Each nose pad of a pair of spectacles hangs in a small holder at the end of an adjustable wire arm. Design that holder.

All sizes are from the pad's pivot. The pad's stem is 1.2 mm thick and 2.2 mm wide, with a 1.3 mm eye. It runs 1.7 mm past the pivot on one side; on the other, the pad's back begins at 2.0 mm. The arm is 1 mm round wire, arriving from above, square to both stem and pivot. The pivot is a slotted M1.2 × 0.25 screw, 2.5 mm long under its head.

The pad must rock at least 8° each way, then stop, and must stay loose however hard the screw is turned. It carries about 0.3 N, in sweat and skin grease. Output is 120,000 a year.

A folded U does the job in one piece: the stem hangs between its legs and the arm enters the crown. It is 0.6 mm 304 stainless strip, blanked and folded, then drilled and tapped through both legs at once so that the threads line up.

The 1.4 mm gap leaves the stem 0.1 mm each side. Both legs are tapped, so the screw's head stops on the outer face without drawing the legs together, and the pad stays free.

The crown's inside is a 0.7 mm arch centred 1 mm above the pivot. Over a centred stem's corners it is 1.36 mm up, which lets the stem rock about 11° before they touch, or 9° with the screw's play taken up.

The legs are 2.4 mm wide, leaving 0.6 mm beside the thread and staying clear of the pad. A 1.05 mm hole in the crown takes the arm for brazing.

The part in OpenSCAD (millimetres):

```openscad
// Pad box. A U of strip, with a socket for the arm in its crown. Both legs are tapped, so that the screw tightens without pinching the stem.

$fn = 96;
eps = 0.01;

M12 = [1.2, 0.25, 2.5, 1.8, 0.7, 0.3];
BOND = 0.05;
ARM_WIRE = 1;
BOX_SHEET = 0.6;
BOX_GAP = 1.4;
BOX_WIDE = 2.4;
BOX_NECK = 1;
BOX_R = 0.6;
BOX_FACE = BOX_GAP / 2 + BOX_SHEET;

// Round-topped outline, with its crown centred at BOX_NECK
module arch(r, bottom) {
    hull() {
        translate([0, BOX_NECK]) circle(r);
        translate([-r, bottom]) square([2 * r, BOX_NECK - bottom]);
    }
}

// The strip seen from its broad side, with rounded leg ends
module face_outline() {
    hull() {
        for (x = [-1, 1])
            translate([x * (BOX_WIDE / 2 - BOX_R), -BOX_WIDE / 2 + BOX_R])
                circle(BOX_R);
        translate([-BOX_WIDE / 2, 0])
            square([BOX_WIDE, BOX_NECK + 2 * BOX_FACE]);
    }
}

module box() {
    intersection() {
        rotate([90, 0, 90])
            linear_extrude(BOX_WIDE + 2 * eps, center = true)
                difference() {
                    arch(BOX_FACE, -BOX_WIDE / 2 - eps);
                    arch(BOX_GAP / 2, -BOX_WIDE / 2 - 2 * eps);
                }
        rotate([90, 0, 0])
            linear_extrude(4 * BOX_FACE, center = true)
                face_outline();
    }
}

module screw() {
    rotate([90, 0, 0])
        cylinder(d = M12[0], h = 4 * BOX_FACE, center = true);
}

module socket() {
    cylinder(d = ARM_WIRE + BOND, h = BOX_NECK + 2 * BOX_FACE);
}

difference() {
    box();
    screw();
    socket();
}
```
